- Job: holds up the overhanging end of an equipment tray on a drone, two stays to a tray, so that the rotors don't shake it.
- Datum: upper screw, M5, on the flat top of a frame beam. The beam's edge is about 11 mm away toward the lower screw.
- Lower screw: M4 into the tray's top, 60 mm lower and 116.4 mm away in plan.
- Neighbour: a converter 62 mm tall stands on the tray beside the stay. Its nearest corner is 12 mm from the line between the screws.
- Load: each tray carries about 2 kg on a 140 mm overhang. Imbalance in the rotors excites it at 23 to 42 Hz.
- Damp, under a cover.
- 1,600 a year.

The tray alone would sway within the rotors' range, so the stay has to act as a stiff diagonal, not a spring. A straight strap between two flat feet does that with two bends.

I cut it from 3 mm 5052 by laser and crank it on the brake. The first knee is 14 mm from the upper screw, just past the beam's edge. The second is 9 mm short of the lower screw, which leaves its head a flat seat. Between them the strap falls at about 33°, so with the tray it makes a triangle and works mostly in tension and compression.

It is 12 mm wide, which leaves 6 mm to the converter. The ends are rounded and run 6 mm past the screws, and the holes are plain clearance, 5.5 and 4.5 mm. I estimate that a pair lifts the tray's first mode above 80 Hz; a shake test has to confirm it.

The part in CadQuery (millimetres):

```python
"""Tray stay. A cranked strap, from its upper screw."""

import math
import cadquery as cq

RAIL_H = 60
CROSS_Y = 345.5
TRAY_SCREWS = [(137, CROSS_Y + 2), (200, 366)]
STAY_FOOT, STAY_W, STAY_T = (116, 462), 12, 3                       # two stays from the cross member's top hold each tray's overhang
CLEAR = {3: 3.4, 4: 4.5, 5: 5.5, 6: 6.6, 8: 9}

SIDE_VIEW = "XZ"
STAY_RUN, STAY_END, STAY_R = math.dist(TRAY_SCREWS[0], STAY_FOOT), 6, 5
STAY_KNEES = (14, STAY_RUN - 9)         # from the upper screw: past the cross member's edge, and short of the lower screw's head
STAY_SLOPE = math.atan2(RAIL_H, STAY_KNEES[1] - STAY_KNEES[0])

t, (upper, lower), shift = STAY_T, STAY_KNEES, STAY_T * math.tan(STAY_SLOPE / 2)
stay = (
    cq.Workplane(SIDE_VIEW)
    .polyline([(-STAY_END, 0), (upper, 0), (lower, -RAIL_H), (STAY_RUN + STAY_END, -RAIL_H), (STAY_RUN + STAY_END, t - RAIL_H),
               (lower + shift, t - RAIL_H), (upper + shift, t), (-STAY_END, t)])
    .close()
    .extrude(STAY_W / 2, both=True)
)

# the bends, t inside and 2 * t outside
for x, z, radius in [(upper, 0, t), (lower, -RAIL_H, 2 * t), (lower + shift, t - RAIL_H, t), (upper + shift, t, 2 * t)]:
    stay = stay.edges("|Y").edges(cq.selectors.NearestToPointSelector((x, 0, z))).fillet(radius)

# the rounded ends, then the screw holes
stay = (
    stay.edges("|Z").fillet(STAY_R)
    .faces(">Z").workplane(origin=(0, 0, 0))
    .pushPoints([(0, 0)]).hole(CLEAR[5])
    .pushPoints([(STAY_RUN, 0)]).hole(CLEAR[4])
)

result = stay
```
